We need the fixed centre post of a hand-turned astronomical model, 100 a year. Heights are from the top of the calendar card.

Below the datum are 0.5 mm of card and a 14 mm wooden board with a 6.2 mm hole; 51 mm is free beneath it. The post must not turn in the wood. A swinging plate, bore 8 and 2 thick, has its underside at 6.0 and rests on a 0.5 mm washer, 12.5 across. A fixed gear 1.5 thick, with a 6 mm square hole (corners R1.5), sits with its underside at 8.7. A sleeve is clamped down on the gear by a steel stem. The stem has a 4.46 mm plain register, needed for 3 mm of its length, and below that an M4 thread with 6 mm to engage.

The gear may see 300 N mm of torque. Indoors, on show.

The post has to centre three things on one axis and pass 300 N mm into the wood. I turn it from free-cutting brass C360 bar, then mill the square and drill the screw holes.

A 25 mm flange, 2 thick, spreads the load on the card. Three countersunk 2 mm wood screws at 9.4 mm radius stop it turning, with 300 / (3 × 9.4) = 11 N each. The M6 tail reaches 23 mm down, 1.7 mm past its washer and nut.

A 12.5 mm boss stops at 5.5 to carry the washer. The journal above it is 7.96 mm, for 0.04 mm of play, and ends at 8.7 as the gear's seat. The square is 5.96 mm and only 1.2 high: it stays 0.3 below the gear's top, so the sleeve clamps the gear and not the post.

The mouth is bored 4.5 mm for 5 mm depth to centre the stem, with the M4 thread below it. That leaves 0.73 mm of wall at the flats.

CAD program (CadQuery, mm):

```python
"""Post. Its tail passes through the wooden board; the swinging plate turns on its journal, and its square holds the fixed gear still."""

from math import radians, tan
import cadquery as cq

RUN = 0.04
GAP = 0.05
EDGE = 0.2
PITCH = {1.6: 0.35, 2: 0.4, 2.5: 0.45, 3: 0.5, 4: 0.7, 6: 1}  # ISO metric coarse threads
WHEEL_T = 1.5
SQUARE = 6
SQUARE_R = 1.5
LOWER_Z = 6
LOWER_T = 2
WAVE_GAP, THRUST_T = 0.7, 0.5
FLOOR_Z = LOWER_Z + LOWER_T
WHEEL_Z = FLOOR_Z + WAVE_GAP
WHEEL_TOP = WHEEL_Z + WHEEL_T
FLANGE_D, FLANGE_T, BOSS_D, SCREW_CIRCLE, SCREW_ANGLE = 25, 2, 12.5, 9.4, 60
SCREW_D = 2
SCREW_HOLE = 2.2
POST_M = 6
POST_TAIL = 23
JOURNAL_D = 8
STEM_M = 4
STEM_TAPPED = 7.2
STEM_DRILLED = 9.5
REGISTER_D = 4.5
POST_MOUTH = 5
SQUARE_TOP = WHEEL_TOP - 0.3


def half_section(*corners):
    """Outline to revolve, as (radius, height)."""
    return cq.Workplane("XZ").polyline(corners).close()


def core(m):
    """Tap drill of a metric thread, to the nearest stock size."""
    return round((m - PITCH[m]) * 20) / 20


def neck(m):
    """Radius to which the end of a metric thread is chamfered."""
    return round(m - 1.4 * PITCH[m], 1) / 2


def tapped(m, thread, drilled):
    """Blind tapped hole that goes down from the origin, with the drill's point."""
    point = core(m) / 2 / tan(radians(59))
    return half_section((0, -drilled - point), (core(m) / 2, -drilled), (core(m) / 2, -thread), (m / 2, -thread),
                        (m / 2, 0), (0, 0)).revolve(360, (0, 0, 0), (0, 1, 0))


m, boss_top, journal = POST_M / 2, LOWER_Z - THRUST_T, (JOURNAL_D - RUN) / 2
post = half_section((0, -POST_TAIL), (neck(POST_M), -POST_TAIL), (m, -POST_TAIL + m - neck(POST_M)), (m, 0), (FLANGE_D / 2, 0),
                    (FLANGE_D / 2, FLANGE_T - 2 * EDGE), (FLANGE_D / 2 - 2 * EDGE, FLANGE_T), (BOSS_D / 2, FLANGE_T), (BOSS_D / 2, boss_top),
                    (journal, boss_top), (journal, WHEEL_Z), (0, WHEEL_Z)).revolve(360, (0, 0, 0), (0, 1, 0))
square = (
    cq.Workplane("XY", origin=(0, 0, WHEEL_Z))
    .box(SQUARE - RUN, SQUARE - RUN, SQUARE_TOP - WHEEL_Z, centered=(True, True, False))
    .edges("|Z").fillet(SQUARE_R)
)
result = (
    post.union(square)
    .cut(tapped(STEM_M, POST_MOUTH + STEM_TAPPED, POST_MOUTH + STEM_DRILLED).translate((0, 0, SQUARE_TOP)))
    .copyWorkplane(cq.Workplane("XY", origin=(0, 0, SQUARE_TOP)))
    .hole(REGISTER_D, POST_MOUTH)
    .copyWorkplane(cq.Workplane("XY", origin=(0, 0, FLANGE_T)))
    .polarArray(SCREW_CIRCLE, SCREW_ANGLE, 360, 3)
    .cskHole(SCREW_HOLE, 2 * (SCREW_D + GAP), 90, FLANGE_T)
)
```
